The RF generator, 300 W at 13.56 MHz, is a drawer of up to 7 kg. Design the tray for its modules; a lid closes it into a shield, 392x92 mm and 335 deep with the 2 mm front plate. It slides on ledges from x = ±172 outward. Origin: middle of the plate's face; x right, y back, z up; slashes list values.

- Floor (x,y), M3: supply (-162/-132,86/286), air duct (-96.4/36.4,125/290), partition (53,56/176/296), earth strap (152,127.5). M4: capacitors (89/117,240.6/302.6), (138/166,49/111), (82/106,131.8).
- Front (x,z): display 74x44 (-79,-10); 14 mm keys (-11/8,8/-25.5), (30/52,-25.5); encoder (43,4.5); 6 mm shafts (103/152,5); rocker 22x28 (-141,3.5); handles (±190,±37); board posts (-118/-30/55,33), (-30,-34), (19,-8), (56,-9).
- Rear (x,z): 80 mm fan (-30,0); mains inlet 27.5x20 (-160,18); D-sub 9 (-105,18); 7-16 jack (103,-6.5); earth stud (-182,-12); stops (±185,-32).

200 a year, dry room.

Most of this part is holes in three flat faces, so I cut it by laser from one sheet and fold it. The sheet is 1.5 mm aluminium 5052-H32, left bare, so that lid and tray touch metal to metal.

Floor, front wall and rear wall form a U. The sides have only lips 18 mm high and 250 mm long, so the modules can be reached from the side until the lid is on.

The top of each wall is folded inward by 16 mm. These flanges stiffen the walls and carry the lid, with six screws in front and five at the rear, mostly 70 mm apart, so that the shield is joined along these seams. Each side lip takes three more.

The upright seams at the rear are closed by flanges too. A plain rear wall would be 383 mm wide, and the lid, also of 1.5 mm sheet, is 392 - 3 = 389 mm wide inside, which would leave a slit 3 mm wide and 86 mm high at each rear corner. A wider wall alone would only narrow the slit, which leaks mainly by its length. So each upright edge of the rear wall has a flange above the floor's bend, folded forward by 16 mm; the wall is 389 mm wide outside there, and the flanges lie against the lid. They are 85 mm high and end 1.5 mm below the lid's top, clear of the bend inside it. A clinch nut at mid-height in each takes one more screw a side; from there it is 85 / 2 = 42.5 mm to either end of the flange. I ask the lid's designer for a 3.4 mm hole in each side to match, at y = 325 and z = 0.5 mm.

The floor's screws go in from below. The outermost head ends at 166 + 3.8 = 169.8 mm, so the tray slides on its ledges without catching.

Display and keys have 0.5 mm a side in the front wall. The shaft holes are 7.2 mm, for clip-in bushes. The fan blows through rings of 4 mm slots.

The model, in FreeCAD:

```python
"""Generator chassis. The cover, screwed to its lips, to a flange along the top of each wall and to one up each side of the rear wall, closes it to a box."""

import math
import FreeCAD as App
import Part
from FreeCAD import Vector

FRONT = (0, -1, 0)
REAR = (0, 1, 0)
RIGHT = (1, 0, 0)
SIDES = (-1, 1)


def pos(x, y, z=0):
    return App.Placement(Vector(x, y, z), App.Rotation())


def facing(way, at=(0, 0, 0)):
    """A place whose z points along way, which is level; its y is up."""
    return App.Placement(Vector(*at), App.Rotation(Vector(-way[1], way[0], 0), Vector(0, 0, 1), Vector(*way), "ZXY"))


def grid(xs, ys):
    return [(x, y) for x in xs for y in ys]


def corners(x, y):
    return grid((-x, x), (-y, y))


CLEAR = {2.5: 2.9, 3: 3.4, 4: 4.5, 5: 5.5, 6: 6.6}  # ISO 273
WASHER = {4: (4.3, 9, 0.8), 5: (5.3, 10, 1), 6: (6.4, 12, 1.6)}  # ISO 7089: bore, outside, thick
CLINCH = {2.5: (4.2, 6.3, 1.5), 3: (4.2, 6.3, 1.5), 4: (5.4, 7.9, 2)}  # hole, body, high
THIN_NUT_H = 2
STANDOFF_D = 4.2
JACK_HOLE = 17
JACK_HOLES = corners(12.35, 12.35)
VENT_W = 4
GRILLE_WEB, GRILLE_SPOKES = 3, 6
PLATE = 1.5  # thickness of the sheet
FASCIA_T = 2
GRIP_X = 190
GRIP_SPAN = 74
ROCKER_AT = (-141, 3.5)
ROCKER_BEZEL = (26, 32, 2)
DISPLAY_AT, DISPLAY_W, DISPLAY_H = (-79, -10), 74, 44
KEY = 14
KEYS = [*grid((-11, 8), (8, -25.5)), *grid((30, 52), (-25.5,))]
POWER_KNOB_AT = (43, 4.5)
TUNE_X, LOAD_X, MATCH_Z = 103, 152, 5
PANEL_BUSH_D = 7.2
SHAFT_HOLE = 8.5
CASE_W, CASE_H, CASE_D, CASE_LIP = 392, 92, 335, 18
CASE_FLOOR = PLATE - CASE_H / 2
CASE_LIP_L, CASE_SCREWS, CASE_SCREW_Z, COVER_LIFT = 250, (60, 170, 280), -35, 4
WALL_FLANGE, WALL_FLANGE_L, WALL_SCREW_INSET, WALL_SCREWS = 16, 366, 10, range(-175, 176, 70)  # the cover is screwed to the front and rear walls
PARTITION_X = 64
PARTITION_Y = 176
PARTITION_SCREWS = (-120, 0, 120)
PARTITION_SCREW_INSET = 11
BOARD_HOLE = 3.2
BOARD_HOLES = [(-118, 33), (-30, 33), (55, 33), (-30, -34), (19, -8), (56, -9)]
SUPPLY_AT = (-147, 186)
SUPPLY_HOLES = corners(15, 100)
SINK_AT = (-30, 195)
FIN_T = 0.8
FIN_PITCH = 4
FIN_COUNT = 29
SINK_W = (FIN_COUNT - 1) * FIN_PITCH + FIN_T
AIR_DUCT_FEET = grid([SINK_AT[0] + s * (SINK_W / 2 + 10) for s in SIDES], (125, 290))
CASE_FAN, CASE_FAN_PITCH = 80, 71.5
CASE_INLET_AT = (160, 18)
CASE_INLET_CUT = (27.5, 20)
REMOTE_AT, REMOTE_CUT, REMOTE_CUT_R, REMOTE_PITCH = (105, 18), (20.5, 11.4), 3.4, 25  # D-sub 9, IEC 60807
CASE_STUD_AT = (182, -12)  # earth
VANE_T = 1
STACK_L = 40
END_PLATE_T = 8
END_PLATE_FEET = (-14, 14)
STATOR_TRIM = 1.7  # between the nuts of a plate and those of the stator, which is set on its rods for even gaps
PLATE_CLAMP = WASHER[4][2] + THIN_NUT_H
STACK_START = END_PLATE_T + PLATE_CLAMP + STATOR_TRIM + THIN_NUT_H
STACK_END = STACK_START + STACK_L + VANE_T
CAPACITOR_L = STACK_END + STACK_START
LEAF_T = 0.5
STRAP_T, OUTPUT_DROP, GROUND_FOOT = 1, 11, 12
COIL_L = 84
TERMINAL_EYE = 16
LOAD_Y = 45
COIL_Y = LOAD_Y + CAPACITOR_L + PLATE_CLAMP + TERMINAL_EYE
TUNE_Y = COIL_Y + COIL_L + TERMINAL_EYE + PLATE_CLAMP
PADDER_XS = (46, 70)
PADDER_REACH = 14
LINK_Z = CAPACITOR_L + PLATE_CLAMP
STOP_X = 185
STOP_HOLE = 14
EARTH_STUD = 5


def block(x0, x1, y0, y1, z0, z1):
    return Part.makeBox(x1 - x0, y1 - y0, z1 - z0, Vector(x0, y0, z0))


def prism(place, outline, depth):
    """The outline, drawn in the xy plane of place, extruded against its z."""
    face = Part.Face(Part.Wire([curve.toShape() for curve in outline]))
    return face.extrude(Vector(0, 0, -depth)).transformed(place.toMatrix())


def holes(place, points, d, depth):
    """Holes that go in against the z of place."""
    way = place.Rotation.multVec(Vector(0, 0, -1))
    return [Part.makeCylinder(d / 2, depth, place.multVec(Vector(x, y, 0)), way) for x, y in points]


def hole(place, d, depth):
    return holes(place, [(0, 0)], d, depth)


def windows(place, points, w, h, depth, r=0.5):
    cuts = []
    for x, y in points:
        box = Part.makeBox(w, h, depth, Vector(x - w / 2, y - h / 2, -depth))
        box = box.makeFillet(r, [e for e in box.Edges if e.BoundBox.ZLength > depth / 2])
        cuts.append(box.transformed(place.toMatrix()))
    return cuts


def slot(place, pitch, d, depth):
    x, r = pitch / 2, d / 2
    return prism(place, [
        Part.LineSegment(Vector(-x, -r, 0), Vector(x, -r, 0)),
        Part.Arc(Vector(x, -r, 0), Vector(x + r, 0, 0), Vector(x, r, 0)),
        Part.LineSegment(Vector(x, r, 0), Vector(-x, r, 0)),
        Part.Arc(Vector(-x, r, 0), Vector(-x - r, 0, 0), Vector(-x, -r, 0)),
    ], depth)


def polar(r, angle):
    return Vector(r * math.cos(math.radians(angle)), r * math.sin(math.radians(angle)), 0)


def grille(place, fan, depth):
    """Rings of slots before a fan of that size, from its rim to its hub."""
    pitch = VENT_W + GRILLE_WEB
    half = VENT_W / 2
    cuts = []
    for r in range((fan - VENT_W) // 2 - GRILLE_WEB, fan // 7, -pitch):
        end = 180 / GRILLE_SPOKES - math.degrees(pitch / 2 / r)
        for k in range(GRILLE_SPOKES):
            middle = k * 360 / GRILLE_SPOKES
            a, b = middle - end, middle + end
            cuts.append(prism(place, [
                Part.Arc(polar(r + half, a), polar(r + half, middle), polar(r + half, b)),
                Part.Arc(polar(r + half, b), polar(r, b) + polar(half, b + 90), polar(r - half, b)),
                Part.Arc(polar(r - half, b), polar(r - half, middle), polar(r - half, a)),
                Part.Arc(polar(r - half, a), polar(r, a) + polar(half, a - 90), polar(r + half, a)),
            ], depth))
    return cuts


def bent(points, ways, r):
    """Lines along the points, with an arc of radius r at each square bend."""
    curves, start = [], points[0]
    for corner, a, b in zip(points[1:], ways, ways[1:]):
        before, after = corner - a * r, corner + b * r
        middle = corner + (b - a) * (r * (1 - math.sqrt(0.5)))
        curves += [Part.LineSegment(start, before), Part.Arc(before, middle, after)]
        start = after
    return curves + [Part.LineSegment(start, points[-1])]


def folded(place, points, t, length):
    """Sheet with square bends to the left, its length centred on place. The points follow the outer face; the metal lies to their left."""
    path = [Vector(x, y, 0) for x, y in points]
    ways = [(b - a).normalize() for a, b in zip(path, path[1:])]
    lefts = [Vector(-way.y, way.x, 0) * t for way in ways]
    back = [path[0] + lefts[0], *(p + a + b for p, a, b in zip(path[1:], lefts, lefts[1:])), path[-1] + lefts[-1]]
    outline = [*bent(path, ways, 2 * t), Part.LineSegment(path[-1], back[-1]),
               *bent(back, ways, t)[::-1], Part.LineSegment(back[0], path[0])]
    return prism(place * pos(0, 0, length / 2), outline, length)


CASE_BACK = facing(REAR, (0, CASE_D, 0))
CASE_FAN_AT, OUTPUT_AT = (-SINK_AT[0], 0), (-TUNE_X, MATCH_Z - OUTPUT_DROP - STRAP_T / 2)
WALL_HOLES = [*grid(WALL_SCREWS, (FASCIA_T + WALL_SCREW_INSET,)),
              *grid([x for x in WALL_SCREWS if abs(x - SINK_AT[0]) > SINK_W / 2], (CASE_D - WALL_SCREW_INSET,))]  # none over the fan's hood
PARTITION_HOLES = [(PARTITION_X - PARTITION_SCREW_INSET, PARTITION_Y + y) for y in PARTITION_SCREWS]
GROUND_HOLE = (LOAD_X, LOAD_Y + CAPACITOR_L + LEAF_T + GROUND_FOOT)
PADDER_HOLES = [(LOAD_X - x, LOAD_Y + LINK_Z + PADDER_REACH) for x in PADDER_XS]
CASE_M3 = [*((SUPPLY_AT[0] + x, SUPPLY_AT[1] + y) for x, y in SUPPLY_HOLES), *AIR_DUCT_FEET, *PARTITION_HOLES, GROUND_HOLE]
CASE_M4 = [(x + u, y + v) for x, y in ((TUNE_X, TUNE_Y), (LOAD_X, LOAD_Y)) for u, v in grid(END_PLATE_FEET, (END_PLATE_T / 2, CAPACITOR_L - END_PLATE_T / 2))]


def fascia_cuts(place, t, play, shaft_hole):
    """Openings that the front plate and the wall behind it share."""
    return [
        *windows(place, [DISPLAY_AT], DISPLAY_W + play, DISPLAY_H + play, t),
        *windows(place, KEYS, KEY + play, KEY + play, t),
        *hole(place * pos(*POWER_KNOB_AT), SHAFT_HOLE, t),
        *holes(place, [(TUNE_X, MATCH_Z), (LOAD_X, MATCH_Z)], shaft_hole, t),
        *holes(place, corners(GRIP_X, GRIP_SPAN / 2), CLEAR[4], t),
    ]


w, h = CASE_W / 2 - PLATE, CASE_H / 2
top, wall, floor = h - PLATE - 0.5, facing(FRONT, (0, FASCIA_T, 0)), pos(0, 0, CASE_FLOOR)
seam_h, seam_z = CASE_H - COVER_LIFT - 2 * PLATE, COVER_LIFT / 2 - PLATE  # height and middle of the rear wall's upright flanges, which end below the cover's bend

chassis = folded(facing(RIGHT), [(FASCIA_T, top), (FASCIA_T, -h), (CASE_D, -h), (CASE_D, top)], PLATE, 2 * w - 4 * PLATE)
chassis = chassis.fuse(folded(facing(FRONT, (0, CASE_SCREWS[1], 0)), [(-w, CASE_LIP - h), (-w, -h), (w, -h), (w, CASE_LIP - h)], PLATE, CASE_LIP_L))
chassis = chassis.fuse(folded(pos(0, 0, seam_z), [(w, CASE_D - WALL_FLANGE), (w, CASE_D), (-w, CASE_D), (-w, CASE_D - WALL_FLANGE)], PLATE, seam_h))
chassis = chassis.fuse(block(-CASE_W / 2, CASE_W / 2, FASCIA_T, FASCIA_T + PLATE, COVER_LIFT - h, top)).removeSplitter()
chassis = chassis.cut(block(-WALL_FLANGE_L / 2 - PLATE, WALL_FLANGE_L / 2 + PLATE, 0, CASE_D, h - 4 * PLATE, h))  # bend reliefs
for y, s in ((FASCIA_T, 1), (CASE_D, -1)):
    flange = folded(facing(RIGHT), [(y + s * WALL_FLANGE, h - PLATE), (y, h - PLATE), (y, 0)][::s], PLATE, WALL_FLANGE_L)
    chassis = chassis.fuse(flange).removeSplitter()

chassis = chassis.cut(holes(pos(0, 0, h - PLATE), WALL_HOLES, CLINCH[3][0], PLATE))
chassis = chassis.cut(fascia_cuts(wall, PLATE, 1, PANEL_BUSH_D))
chassis = chassis.cut(windows(wall, [ROCKER_AT], *ROCKER_BEZEL[:2], PLATE))
chassis = chassis.cut(holes(wall, BOARD_HOLES, STANDOFF_D, PLATE))
chassis = chassis.cut(holes(floor, CASE_M3, CLEAR[3], PLATE))
chassis = chassis.cut(holes(floor, CASE_M4 + PADDER_HOLES, CLEAR[4], PLATE))
for s in SIDES:
    chassis = chassis.cut(holes(facing((s, 0, 0), (s * w, 0, CASE_SCREW_Z)), [(s * y, 0) for y in CASE_SCREWS], CLINCH[3][0], PLATE))
    chassis = chassis.cut(hole(facing((s, 0, 0), (s * w, CASE_D - WALL_SCREW_INSET, seam_z)), CLINCH[3][0], PLATE))
chassis = chassis.cut(grille(CASE_BACK * pos(*CASE_FAN_AT), CASE_FAN, PLATE))
chassis = chassis.cut(holes(CASE_BACK * pos(*CASE_FAN_AT), corners(CASE_FAN_PITCH / 2, CASE_FAN_PITCH / 2), CLEAR[4], PLATE))
chassis = chassis.cut(windows(CASE_BACK, [CASE_INLET_AT], *CASE_INLET_CUT, PLATE))
chassis = chassis.cut(windows(CASE_BACK, [REMOTE_AT], *REMOTE_CUT, PLATE, REMOTE_CUT_R))
chassis = chassis.cut(slot(CASE_BACK * pos(*REMOTE_AT), REMOTE_PITCH, BOARD_HOLE, PLATE))
chassis = chassis.cut(hole(CASE_BACK * pos(*CASE_STUD_AT), EARTH_STUD, PLATE))
chassis = chassis.cut(hole(CASE_BACK * pos(*OUTPUT_AT), JACK_HOLE, PLATE))
chassis = chassis.cut(holes(CASE_BACK * pos(*OUTPUT_AT), JACK_HOLES, CLINCH[3][0], PLATE))
chassis = chassis.cut(holes(CASE_BACK, [(s * STOP_X, STOP_HOLE - h) for s in SIDES], CLINCH[4][0], PLATE))

result = chassis.removeSplitter()
Part.show(result)
```
